This part closes the free end of an enclosed screw slide. On a printer's arm it is also what people lean on.

- It covers an end face with sheet covers round it: 56 mm wide over the covers, which reach z = 46.5 mm above the mounting face.
- Two 3 mm thread-forming screws come through that face at y = ±20.5, z = 35, and stand out 6 mm.
- Behind it must fit the screw's end, 3 mm long with an 11 mm clip, at z = 29, and two screw heads, 7 mm across and 4 mm high, at y = ±22, z = 14.
- On top, a strip clamp 26 mm wide covers the last 8 mm before the face and must stay free.
- Load: 150 N downward from a hand; no sharp edges. On the arm the mounting face stands upright and y is vertical, so the hand presses along y, on the cap's side.
- Indoors, with plaster dust.
- Eight a year.

Eight a year pay for no mould, and the hollow shape would waste time on a mill, so the cap is printed in nylon powder (PA12) and dyed grey.

It is a shell 10 mm deep and 56 × 48 mm outside, with 1.5 mm side walls and a 2.5 mm end wall. The 7.5 mm of depth inside clears the clip and the screw heads. Outer edges are rounded at 3 mm for the hand, those of the ears and the rim at 0.5 mm.

Two 7 mm bosses with 2.3 mm holes take the screws from behind, so none shows. On the arm the screws sit one above the other and carry 75 N each. A hand at the mounting face's edge presses 35 mm off their line, which adds 150 × 35 / 41 = 128 N crosswise. Together that is √(75² + 128²) = 148 N, so a screw presses on its boss with 148 / (3 × 6) = 8 MPa. Spread over the side wall's 7.5 mm overhang, the hand bends its root with 150 × 3.75 / (43.5 × 1.5² / 6) = 34 MPa, against some 45 MPa that printed PA12 bears.

Two thin ears reach 6 mm back over the covers, one on each side of the strip's clamp, and leave 29 mm between them. They and the rim beside them stand 1.5 mm above the covers, where square edges would miss the call for no sharp edges, so both are rounded at 0.5 mm. Only the ears' lower edges stay square: they lie 0.3 mm over the covers, where no finger gets in.

The part in CadQuery (millimetres):

```python
"""End cap."""

import cadquery as cq

MODULE_W = 56
MODULE_H = 47
COVER_T = 1.5
TAPE_T = 0.5
COVER_H = MODULE_H - TAPE_T
INNER_W, INNER_H = MODULE_W - 2 * COVER_T, COVER_H - COVER_T
CAP_L, CAP_R, CAP_H, CAP_EAR_L, CAP_EDGE_R = 10, 3, 48, 6, 0.5
CHANNEL_W = 29
CAP_BOLTS = [(-20.5, 35), (20.5, 35)]

part = (
    cq.Workplane("YZ")
    .center(0, CAP_H / 2)
    .rect(MODULE_W, CAP_H)
    .extrude(CAP_L)
    .edges("|X")
    .fillet(CAP_R + 0.5)
    .faces(">X")
    .edges()
    .fillet(CAP_R)
)

posts = cq.Workplane("YZ").pushPoints(CAP_BOLTS).circle(3.5).extrude(CAP_L - 2.5)
pocket = (
    cq.Workplane("YZ")
    .center(0, (COVER_T + INNER_H) / 2)
    .rect(INNER_W, INNER_H - COVER_T)
    .extrude(CAP_L - 2.5)
    .edges("|X")
    .fillet(1.5)
    .cut(posts)
)
part = part.cut(pocket)

# ears on both sides of the strip's clamp
ear_in, ear_out = CHANNEL_W / 2, MODULE_W / 2 - CAP_R - 1.5  # 1 short of the corner's curve
ear_y = (ear_in + ear_out) / 2
ears = (
    cq.Workplane("XY", origin=(0, 0, COVER_H + 0.3))
    .pushPoints([(-CAP_EAR_L / 2, -ear_y), (-CAP_EAR_L / 2, ear_y)])
    .rect(CAP_EAR_L, ear_out - ear_in)
    .extrude(CAP_H - COVER_H - 0.3)
)
part = part.union(ears)

# of the ears and the rim, above the covers, with the ears' corners
part = (
    part.edges(">Z or (|Z and <X)")
    .filter(lambda edge: edge.Center().x < 1)
    .fillet(CAP_EDGE_R)
)

block_holes = cq.Workplane("YZ").pushPoints(CAP_BOLTS).circle(2.3 / 2).extrude(CAP_L - 2.5)
result = part.cut(block_holes)
```
